**Shear member of a wing panel, survey aircraft**

It keeps the two spar caps apart and positions the ribs. Datum: x from the aircraft's centre plane, z from the wing's flat underside.

- Caps: 8 mm wide strips above and below. The gap between them is about 28 mm from x 3 to 330 and narrows evenly to about 20 mm at x 1,193. The lower cap's inner face is at z 1.7 from x 3 to 330 and rises evenly to z 3.8 at x 1,193.
- Ribs: 3 mm thick, inner faces at x 3.25, 49, 293.5, 323.5 and 1,186. Each has a slot open at the bottom, up to z 14, and is lowered on from above.
- Joiner sleeve: 22 mm tube from x 3 to 451, axis at z 15.5 and 12.6 mm behind this part's middle plane. It is bonded along the part's rear face.
- Shear in a 4 g pull-up of the 5.5 kg aircraft: 108 N at the root, 65 N at x 451.
- The panels are left and right; 300 a year, preferably of one kind.

Shear in a long flat strip suits plywood, and a laser cuts the taper and every slot in one pass. I take 3 mm, which puts the rear face 0.1 mm from the sleeve, a good gap for glue.

Four slots, 3.2 mm wide, and a step at the root end, 3.1 mm wide, open upward from z 14. They meet the ribs' slots half way, so the four outer ribs stand square and in place without a jig. The step has no inner side, so the root rib must be held square and flush with the web's end until the glue sets.

Inboard of x 451 the web has no other holes, because the sleeve needs that face for its bond. Further out, fifteen openings of 27 x 9 mm at 47 mm pitch save about 7 g. At the first of them about 17 mm of height is left: 65 / (17 x 3) = 1.3 MPa on average, which is low for plywood. At the last, about 4 mm still stands above the opening.

The piece is flat and the same from both faces, so turning it over makes it fit the other wing.

CAD program (FreeCAD, mm):

```python
"""Spar web, lying flat: x is the brief's x, y is the brief's z, and the thickness runs along z."""

import FreeCAD as App
import Part
from FreeCAD import Vector
from math import hypot, radians, sin, sqrt, tan

SKIN = 0.5
RIB_GLUE = 0.19
SKIRT = 3
PLY = 3
SLOT_PLAY = 0.2
EDGE, INCIDENCE = 0.8, 2
WING_TOP = ((0, 0), (1.2, 2.2), (2.5, 3.3), (5, 4.9), (10, 7.1), (20, 9.3), (30, 10.1), (40, 10), (50, 9.2), (60, 7.9), (70, 6.1))
WING_BOTTOM = ((0, 0), (1.2, 1.5), (2.5, 2), (5, 2.6), (10, 2.9), (20, 80 * tan(radians(INCIDENCE))))
HALF_SPAN = 1250
ROOT_SEAM = 0.25
KINK_X = 330
LUG_W = 6
ROOT_X = LUG_W / 2 + ROOT_SEAM
ROOT_CHORD = 240
TIP_CHORD = 180
TIP_LENGTH = 55
BOLT_X = 40
BLOCK_W = 18
SPAR_Y, SPAR_END, CAP_W, CAP_T, LAP_Z = 70, 1193, 8, 1, 14
JOINER_L = 900
JOINER_ROOM = 0.8
CENTRE_RIB_X, OUTER_RIB_X = BOLT_X + BLOCK_W / 2, (JOINER_L / 2 + JOINER_ROOM, 1186)
WEB_SLOTS, WEB_SLOT_PITCH, WEB_SLOT = 15, 47, (27, 9)
BOOM_X = 310
FAIRING_BAY = 27
WING_ROWS = ((-SKIRT, 0, ROOT_CHORD, 1), (KINK_X, 0, ROOT_CHORD, 1), (HALF_SPAN - TIP_LENGTH, 0, TIP_CHORD, 1))
NOSE_Z = ROOT_CHORD * sin(radians(INCIDENCE)) + EDGE
FAR = 300


def smooth(knots, values):
    """A curve through the values that never overshoots them."""
    rates = [(b - a) / (v - u) for u, v, a, b in zip(knots, knots[1:], values, values[1:])]
    slopes = [rates[0], *(2 * p * q / (p + q) if p * q > 0 else 0 for p, q in zip(rates, rates[1:])), rates[-1]]

    def at(u):
        k = min(max(sum(knot <= u for knot in knots) - 1, 0), len(rates) - 1)
        h = knots[k + 1] - knots[k]
        t = (u - knots[k]) / h
        return (1 - t) ** 2 * ((1 + 2 * t) * values[k] + t * h * slopes[k]) + t * t * ((3 - 2 * t) * values[k + 1] + (t - 1) * h * slopes[k + 1])
    return at


def foil_edges(foil, chord, inset):
    """One side of a section in the XY plane, that far inside the skin: its curve, and its straight run to the trailing edge."""
    knots, fall = [sqrt(s) for s, _ in foil], foil[-1][1] / (100 - foil[-1][0])
    heights = [chord * h / 100 + EDGE * s / foil[-1][0] for s, h in foil]
    curve, points = smooth(knots, heights), [Vector(inset, 0, 0)]
    for u, z in zip(knots[1:], heights[1:]):
        slope = -fall if u == knots[-1] else (curve(u + 0.01) - curve(u - 0.01)) / (0.04 * u * chord / 100)
        points.append(Vector(u * u * chord / 100 + inset * slope / hypot(1, slope), z - inset / hypot(1, slope), 0))
    end = Vector(chord - inset, EDGE + inset * (fall - hypot(1, fall)), 0)
    spline = Part.BSplineCurve()
    spline.interpolate(
        Points=points,
        Parameters=knots,
        InitialTangent=Vector(0, points[1].y / knots[1], 0),
        FinalTangent=Vector(1, -fall, 0) * (2 * knots[-1] * chord / 100),
    )
    return [spline.toShape(), Part.makeLine(points[-1], end)], end


def row_at(rows, x):
    a, b = next((a, b) for a, b in zip(rows, rows[1:]) if x <= b[0])
    return tuple(u + (v - u) * (x - a[0]) / (b[0] - a[0]) for u, v in zip(a, b))


def foil_face(top, bottom, chord, inset):
    """A whole section in the XY plane."""
    upper, upper_end = foil_edges(top, chord, inset)
    lower, lower_end = foil_edges(bottom, chord, inset)
    lower = [edge.mirror(Vector(0, 0, 0), Vector(0, 1, 0)) for edge in lower]
    back = Part.makeLine(upper_end, Vector(lower_end.x, -lower_end.y, 0))
    return Part.Face(Part.Wire([*upper, back, *lower[::-1]]))


def wing_section(x, inset):
    """The wing's section at x, with the wing's y and z as its x and y."""
    section = foil_face(WING_TOP, WING_BOTTOM, row_at(WING_ROWS, x)[2], inset)
    section.rotate(Vector(0, 0, 0), Vector(0, 0, 1), -INCIDENCE)
    section.translate(Vector(0, NOSE_Z, 0))
    return section


def room(section, *places):
    """The bottom and the top that a section leaves free at all these places along its chord."""
    spans = []
    for y in places:
        line = section.common(Part.makeLine(Vector(y, -FAR, 0), Vector(y, FAR, 0)))
        spans.append([v.Y for v in line.Vertexes])
    return max(min(span) for span in spans), min(max(span) for span in spans)


def spar_rows():
    """x, and the outer faces of the lower and the upper cap."""
    return [(x, *room(wing_section(x, SKIN + RIB_GLUE), SPAR_Y - CAP_W / 2, SPAR_Y + CAP_W / 2)) for x in (ROOT_X, KINK_X, SPAR_END)]


def slot(x, y, length, width):
    """A round-ended slot through the web, centred at x and y."""
    r = width / 2
    a, b = x - length / 2 + r, x + length / 2 - r
    outline = Part.Wire([
        Part.makeLine(Vector(a, y - r, 0), Vector(b, y - r, 0)),
        Part.Arc(Vector(b, y - r, 0), Vector(b + r, y, 0), Vector(b, y + r, 0)).toShape(),
        Part.makeLine(Vector(b, y + r, 0), Vector(a, y + r, 0)),
        Part.Arc(Vector(a, y + r, 0), Vector(a - r, y, 0), Vector(a, y - r, 0)).toShape(),
    ])
    return Part.Face(outline).extrude(Vector(0, 0, PLY))


BOOM_RIB_X = (BOOM_X - FAIRING_BAY / 2 - PLY, BOOM_X + FAIRING_BAY / 2)
RIB_X = (ROOT_X, CENTRE_RIB_X, *BOOM_RIB_X, OUTER_RIB_X[-1])

rows = spar_rows()
points = [Vector(x, low + CAP_T, 0) for x, low, _ in rows]
points += [Vector(x, high - CAP_T, 0) for x, _, high in rows[::-1]]
web = Part.Face(Part.makePolygon(points + points[:1])).extrude(Vector(0, 0, PLY))

cuts = [Part.makeBox(PLY + SLOT_PLAY, FAR, PLY, Vector(x - SLOT_PLAY / 2, LAP_Z, 0)) for x in RIB_X]
middle = (sum(OUTER_RIB_X) + PLY) / 2
for i in range(WEB_SLOTS):
    cuts.append(slot(middle + (i - (WEB_SLOTS - 1) / 2) * WEB_SLOT_PITCH, LAP_Z + 1, *WEB_SLOT))

result = web.cut(cuts)
Part.show(result)
```
